- Lifts one corner of a quadcopter; turns clockwise seen from above.
- Size class: 7 inch, for long-range flying, so a moderate pitch of about 4 inches.
- Thrust 25 N at 21,500 rpm, with 0.3 N m at the shaft. Hover needs 6 N.
- Seat: a flat hub face, 11 mm across. A 5 mm shaft stands 14.4 mm out of it and is threaded M5 towards its end.
- Above: an M5 lock nut, 6.2 mm high, with an 11 mm flange. It must engage fully.
- The next propeller's axis is 200 mm away.
- It has to run true, and it is replaced often, so it must be cheap.
- Sun, damp and grass strikes.
- 40,000 a year, plus spares.

The pull of the blades picks the material. Each weighs about 2.3 g, centred 41 mm out, so at 2251 rad/s it pulls with some 480 N. The smallest root section, at 9.5 mm radius, is 26 mm², which makes 18 MPa before bending. Plain polycarbonate would tire at that level, so I mould it in glass-filled nylon.

There are three blades, 180 mm across, which leaves 20 mm to the next disc. The chord is greatest, 19 mm, at 35 mm radius. Thickness falls from 2.8 mm near the hub to about 1 mm at the tip, and the trailing edge ends in 0.5 mm so that the mould fills. The roots flare into the hub to spread the load.

The hub is 13.5 mm wide and 7 mm high, so the shaft still stands 1.2 mm out of the nut. Its bore is reamed to 5.02 mm to run true. Three small pockets from below, between the blades, leave walls of about 1.2 mm and keep the hub from sinking.

CAD program (FreeCAD, mm):

```python
"""Propeller CW."""

import math
import FreeCAD as App
import Part
from FreeCAD import Vector

BLADES, PROP_HUB_D, PROP_HUB_H, DRAFT = 3, 13.5, 7, 0.7
PROP_BORE = 5.02  # reamed, a snug fit on the M5 shaft's shank
CORING_D, CORING_H, CORING_PCD = 1.8, 4.5, 9.3  # one pocket between each two blades
CAMBER, TRAILING_EDGE = 0.04, 0.5  # the tail ends in the least land that a mould takes
CHORD_POINTS = (0, 0.015, 0.06, 0.17, 0.33, 0.5, 0.67, 0.84, 1)
BLADE = [(3.5, 5, -5.2, 4.4, 2.4, 5), (7, 4.9, -5.2, 5.1, 1.7, 3.8), (9.5, 5.4, -5.7, 5.5, 1.3, 3.2),
         (13, 6.4, -6.6, 5.8, 0.9, 2.8), (22, 8.5, -7.8, 6.2, 0.3, 2.4), (35, 10, -8, 6.4, 0.1, 2.0), (50, 10.2, -6.5, 6.4, 0.9, 1.7),
         (65, 9.2, -4.8, 5.9, 2.2, 1.4), (76, 7, -4, 5.0, 2.8, 1.2), (84, 4, -4, 4.2, 2.9, 1.1), (90, 0, -4.4, 3.4, 2.8, 1.05)]


def blade_line(station, hand, side):
    """Points across a blade from its round nose to its thin tail: the back (side 1), the face (-1) or the camber line (0)."""
    r, y0, y1, z0, z1, thick = station
    chord, points = math.hypot(y1 - y0, z1 - z0), []
    for s in CHORD_POINTS:
        half = ((thick - TRAILING_EDGE / 3) * 2.6 * math.sqrt(s) * (1 - s) + TRAILING_EDGE * s) / 2
        points.append(Vector(r, hand * (y0 + (y1 - y0) * s), z0 + (z1 - z0) * s + CAMBER * chord * 4 * s * (1 - s) * min(r / 50, 1) + side * half))
    return points


def blade_section(station, hand):
    back, face, along = blade_line(station, hand, 1), blade_line(station, hand, -1), [math.sqrt(s) for s in CHORD_POINTS]
    aerofoil = Part.BSplineCurve()
    aerofoil.interpolate(Points=[*back[::-1], *face[1:]], Parameters=[*(1 - t for t in along[::-1]), *(1 + t for t in along[1:])])
    return Part.Wire([aerofoil.toShape(), Part.LineSegment(face[-1], back[-1]).toShape()])


def drafted_pin(d, h, base=Vector(0, 0, 0)):
    return Part.makeCone(d / 2, d / 2 - h * math.tan(math.radians(DRAFT)), h, base)


def propeller_blank(hand):
    """Hub and blades, before the bore."""
    blade = Part.makeLoft([blade_section(station, hand) for station in BLADE], True, False, False, 8)
    hub = drafted_pin(PROP_HUB_D, PROP_HUB_H)
    axis = Vector(0, 0, 1)
    blades = [blade.rotated(Vector(0, 0, 0), axis, i * 360 / BLADES) for i in range(BLADES)]
    prop = hub.multiFuse(blades).removeSplitter()
    for i in range(BLADES):
        a = math.radians((i + 0.5) * 360 / BLADES)
        base = Vector(CORING_PCD / 2 * math.cos(a), CORING_PCD / 2 * math.sin(a), 0)
        prop = prop.cut(drafted_pin(CORING_D, CORING_H, base))
    return prop


def propeller(hand):
    bore = Part.makeCylinder(PROP_BORE / 2, PROP_HUB_H + 2, Vector(0, 0, -1))
    return propeller_blank(hand).cut(bore)


result = propeller(-1)
Part.show(result)
```
